Oil thrown about beside a spindle's bearings must not creep out along the shaft. We want a fixed lip, carried by the end cap, that reaches under the rim of a spinning slinger. Nothing may rub, as the shaft turns at 15,500 rpm.

Take the shoulder in the steel cap as zero and measure towards the bearing. The cap's seat for your part is 43 H7 and runs from 0 to 6 mm; the shoulder's bore is 39 mm. Beyond the seat the cap opens to 48.5 mm. The slinger's rim is 44 mm inside. It begins at 8 mm in the front cap and 9 mm in the rear one, and its web lies at 13.5 and 14.5 mm. A 38 mm steel nut spins inside the lip.

Radial gaps should be 0.25 to 1 mm. At standstill, oil drips from the rim and has to find its way round to the underside. The head warms by some 30 K in use. The same piece goes into both caps, 600 a year.

This is a plain sleeve turned from C360 brass, which cuts cleanly at thin walls. If the rotor ever touches it, the brass marks before the steel does.

It is 43.07 mm outside, to h7, so it presses into the cap with 0.02 to 0.07 mm of interference and needs no other fixing. Brass grows more than steel, so the fit tightens as the head warms. The 39 mm bore continues the cap's own and clears the nut by 0.5 mm.

At 12 mm long it reaches 4 mm under the front slinger's rim and 3 mm under the rear one. The web stays at least 1.5 mm away, and the rim clears the lip by 0.47 mm.

A gutter 3 mm wide and 41 mm across its floor runs round the outside, 7.5 to 10.5 mm from the shoulder. The rim's edge lies above it at both ends, so drips fall in and run round to the bottom. The 1.5 mm lip beyond holds them back from the bore. The wall under the gutter is 1 mm.

The model, in FreeCAD:

```python
"""Lip bushing. Reaches under the slinger's rim; its gutter leads drips round the shaft.

z = 0 is the lip's free end, nearest the bearing; the end against the cap's shoulder is at z = 12.
"""

import FreeCAD as App
import Part
from FreeCAD import Vector

EDGE = 0.4
BUSH_D, BUSH_PRESS, BUSH_BORE, BUSH_L, GUTTER_D, GUTTER_AT, GUTTER_W = 43, 0.07, 39, 12, 41, 1.5, 3


def ring(outside, bore, start, length, edge=0):
    """A ring, groove or plain tube."""
    base = Vector(0, 0, start)
    tube = Part.makeCylinder(outside / 2, length, base).cut(Part.makeCylinder(bore / 2, length, base))
    if edge:
        rims = [e for e in tube.Edges if isinstance(e.Curve, Part.Circle)]
        tube = tube.makeChamfer(edge, rims)
    return tube


bushing = ring(BUSH_D + BUSH_PRESS, BUSH_BORE, 0, BUSH_L, EDGE)
bushing = bushing.cut(ring(BUSH_D + 1, GUTTER_D, GUTTER_AT, GUTTER_W))

result = bushing
Part.show(result)
```
